One of the two people who carry a 39.5 kg chiller lifts it by a pair of these grips, one in each side; at worst the pair takes the whole weight, 39.5 × 9.81 / 2 = 194 N each, straight up. The grip goes in from outside, into an opening 83 mm long and 28 mm high in an upright, powder-coated steel panel 1.2 mm thick, and must close it against dust. Measured inward from the panel's outer face, foam lagging starts at 18 mm and may be pressed in by 2 mm, and a hard hose fitting starts at 28 mm; with two per machine, we need 3,000 a year.

The steel panel should carry the lift, and the plastic only pass it on. The body, 82.5 × 27.5 mm, fits the opening with 0.25 mm all round, so its top wall bears on the panel's edge: 194 N / (76 × 1.2 mm²) = 2.1 MPa between the rounded corners, little for ABS.

It is moulded in one piece. The pocket is 78.5 × 23.5 mm at its mouth and 19 mm deep, room for the fingertips of one hand. Its floor ends 19 mm behind the panel's face and presses the lagging by 1 mm. Walls and floor are about 2 mm, and the sides taper 1.5° to leave the mould.

A rim overlaps the opening by 3.5 mm all round and hides its edge. Two snap barbs, each 30 mm long, reach 0.75 mm behind the panel above and below. They sit 1.5 mm behind the rim, which leaves 0.3 mm for the paint. They also stand 1 mm proud of the walls, so the taper alone does not free the grip: the mould needs a slide on each long side to form the gap between barb and rim. Fingers pull behind the panel and tip the grip; the lower rim and the upper barb resist that.

The model, in OpenSCAD:

```openscad
// Pocket handle. z = 0 is the panel's outer face and +z points out of the machine,
// so depths behind the panel are negative; y is upright.

$fn = 96;

T = 1.2;
HANDLE_L = 90;
HANDLE_W = 35;
HANDLE_DEPTH = 19;
HANDLE_HOLE = [83, 28];
eps = 0.01;

l = HANDLE_HOLE[0] - 0.5;
w = HANDLE_HOLE[1] - 0.5;

// Rounded slab from z, upwards or downwards, that narrows by taper degrees;
// over lengthens it backwards past z along the same slope.
module slab(w, h, r, z, height, taper = 0, over = 0) {
    translate([0, 0, z])
        mirror([0, 0, height < 0 ? 1 : 0])
            hull()
                for (x = [-1, 1], y = [-1, 1])
                    translate([x * (w / 2 - r), y * (h / 2 - r), -over])
                        cylinder(
                            h = abs(height) + over,
                            r1 = r + over * tan(taper),
                            r2 = r - abs(height) * tan(taper)
                        );
}

difference() {
    union() {
        slab(HANDLE_L, HANDLE_W, 2, 0, 2, 2);
        slab(l, w, 3, 0, -HANDLE_DEPTH, 1.5, over = eps);

        // snap barbs
        barb_section = [
            [w / 2 - 1, -T - 0.3],
            [w / 2 + 1, -T - 0.3],
            [w / 2 + 1, -2.3],
            [w / 2 - 1, -8]
        ];
        for (s = [-1, 1])
            rotate([90, 0, 90])
                linear_extrude(height = 30, center = true)
                    polygon([for (p = barb_section) [s * p[0], p[1]]]);
    }
    slab(l - 4, w - 4, 1.5, 2, -HANDLE_DEPTH, 1.5, over = eps);
}
```
